We need 60 a year of the bottom plate of a welded steering knuckle for a free-rolling wheel. Measure x from the kingpin's axis toward the wheel. Two upright plates, each 80 mm wide at the joint, stand on its upper face: one from x = −77 to −72 mm, the other from 28 to 38 mm. Below, a 25 mm kingpin is located on the axis with its end face 10 mm under the upper face, and is held by an M10 screw from beneath. A fixed boss begins 16 mm under the upper face. The kingpin's bearing, centred 31 mm under the upper face, puts up to 1.5 kN sideways on the pin. The knuckle works close to wet ground and should be light.

With the boss starting 16 mm down, a 12 mm plate leaves 4 mm to turn in. S355 plate, cut by laser, gives the outline directly and welds well.

The outline is 127 × 90 mm. It stands 6 mm past the uprights' outer faces and 5 mm past their edges, which gives the fillet welds a ledge.

The pin needs a true seat, and welding would spoil one cut earlier. So a 25 mm counterbore, 2 mm deep, and an M10 thread through the remaining 10 mm are machined afterwards. The counterbore locates the pin and the screw only clamps it.

The side force acts 25 mm below the plate's middle, a moment of 38 N m. A window 32 × 48 mm saves weight between the pin and the rear upright; the two strips beside it total 42 mm, and even with the whole moment there they see about 37 MPa.

The model, in build123d:

```python
"""Knuckle foot, drawn upside down: z = 0 is the upper face, on which the uprights stand, and the kingpin's side is up."""

from build123d import *

slab = 10  # thickness of the upright nearer the wheel
arm_plate = 12  # arms and feet of knuckles and hubs
clear = {3: 3.4, 4: 4.5, 5: 5.5, 6: 6.6, 8: 9, 10: 11}
countersink_d = 18  # for ISO 10642 M8 screws; this plate has none
dowel_hole = 8.1
pilot_bore, pilot_depth = dict(upper=30, lower=25), 2  # H7 counterbores that locate the pins in the knuckle
kingpin_thread = 10
case_back = -77
arm_screws = [(x, s * 21) for x in (-63, -32) for s in (-1, 1)]
arm_dowels = [((arm_screws[0][0] + arm_screws[2][0]) / 2, y) for _, y in arm_screws[:2]]
face_z = 28
knuckle_half = 45
CUT = Mode.SUBTRACT


def outline(points, radius=0, plane=Plane.XY):
    """A closed outline. Its corners have the given radius, or their own as a third number."""
    with BuildSketch(plane) as sketch:
        Polygon(*[p[:2] for p in points], align=None)
        for p in points:
            if r := p[2] if len(p) > 2 else radius:
                fillet(sketch.vertices().sort_by_distance((*p[:2], 0))[0], r)
    return sketch.sketch


def holes(points, diameter, plane=Plane.XY):
    with BuildSketch(plane) as sketch:
        with Locations(*points):
            Circle(diameter / 2)
    return sketch.sketch


def pivot_plate(sketch, end, on_hub=False):
    """An arm or a foot, its outer face up, with the kingpin's thread and counterbore."""
    with BuildPart() as arm:
        extrude(sketch, arm_plate)
        with Locations((0, 0, arm_plate)):
            CounterBoreHole(kingpin_thread / 2, pilot_bore[end] / 2, pilot_depth)
        if on_hub:
            with Locations(*[(x, y, arm_plate) for x, y in arm_screws]):
                CounterSinkHole(clear[8] / 2, countersink_d / 2, counter_sink_angle=90)
            extrude(holes(arm_dowels, dowel_hole), arm_plate, mode=CUT)
    return arm.part


knuckle_span = (case_back - 6, face_z + slab + 6)

with BuildSketch() as foot:
    add(outline([(x, s * knuckle_half) for x, s in zip(knuckle_span + knuckle_span[::-1], (-1, -1, 1, 1))], 4))
    add(outline([(-58, -24), (-26, -24), (-26, 24), (-58, 24)], 10), mode=CUT)

result = pivot_plate(foot.sketch, "lower")
```
